- Function: a U-shaped tube that carries refrigerant through a condenser's fins and back. Twenty-four in series shed 2,040 W, so 85 W each.
- Fin pack: 162.6 mm over the outer faces of its two steel end plates. The holes in fins and plates are 8.2 mm, and the two for one hairpin are 22 mm apart. The tube must slide in, then touch every fin tightly.
- Open ends: each takes a 7.94 mm copper tube, torch brazed 8 mm deep. The connecting bends reach 18 mm beyond the mouths, and a cabinet wall stands 42 mm from the plate.
- Closed end: 34 mm free beyond the other plate.
- Pressure: 45 bar proof, 31 bar cut-out.
- Medium: refrigerant with ester oil inside, room air outside.
- Yearly need: 36,000.

The tube has to be loose for assembly and tight afterwards. Annealed copper of 7.94 x 0.6 mm enters the 8.2 mm holes with 0.26 mm to spare. A bullet then expands the legs to 8.25 mm, which presses them against fins and plates.

The bend's centre-line radius is 11 mm, half the hole spacing. At 45 bar its inner side sees 4.5 x 7.34 / (2 x 0.6) x 1.25 = 34 MPa, where annealed copper breaks above 200.

Each open end is belled into a cup of 8.02 mm bore, so the next tube fits with 0.08 mm for braze and no separate coupling is needed. A 1 mm flare leads it in. The cup is about 9 mm outside and would not pass the holes, so it is formed after lacing.

The straight legs are 181 mm long. They put the mouths about 15.7 mm outside the plate, where the torch can reach round the joint, and start the bend 2.7 mm outside the other plate.

The model, in build123d:

```python
"""Hairpin."""

import math
from build123d import *

TUBE_D = 8.25
TUBE_PITCH = 22
HAIRPIN_LEG = 181
LINE_D = 7.94
LINE_WALL = 0.6
SOCKET = 8
BRAZE_GAP = 0.08


def turned(*points):
    """A body of revolution about z, from (radius, z) corners."""
    with BuildPart() as body:
        with BuildSketch(Plane.XZ):
            Polygon(*points, align=None)
        revolve(axis=Axis.Z)
    return body.part


def u_bend(leg):
    """Its open ends lie on z = 0, its legs along z."""
    r = TUBE_PITCH / 2
    with BuildPart() as bend:
        with BuildLine(Plane.XZ) as path:
            Line((-r, 0), (-r, leg))
            ThreePointArc((-r, leg), (0, leg + r), (r, leg))
            Line((r, leg), (r, 0))
        with BuildSketch(), Locations((-r, 0)):
            Circle(LINE_D / 2)
            Circle(LINE_D / 2 - LINE_WALL, mode=Mode.SUBTRACT)
        sweep(path=path.line)
    return bend.part


plain, cup = LINE_D - 2 * LINE_WALL, LINE_D + BRAZE_GAP
metal = LINE_D ** 2 - plain ** 2
expanded = math.sqrt(TUBE_D ** 2 - metal)
bores = [(cup + 0.6, 0), (cup, 1), (cup, SOCKET), (expanded, SOCKET + 2), (expanded, HAIRPIN_LEG - 2), (plain, HAIRPIN_LEG)]
leg = turned(*[(d / 2, z) for d, z in bores], *[(math.sqrt(d ** 2 + metal) / 2, z) for d, z in bores[::-1]])
with BuildPart() as hairpin:
    add(u_bend(HAIRPIN_LEG))
    split(bisect_by=Plane.XY.offset(HAIRPIN_LEG))
    with GridLocations(TUBE_PITCH, 0, 2, 1):
        add(leg)

result = hairpin.part
```
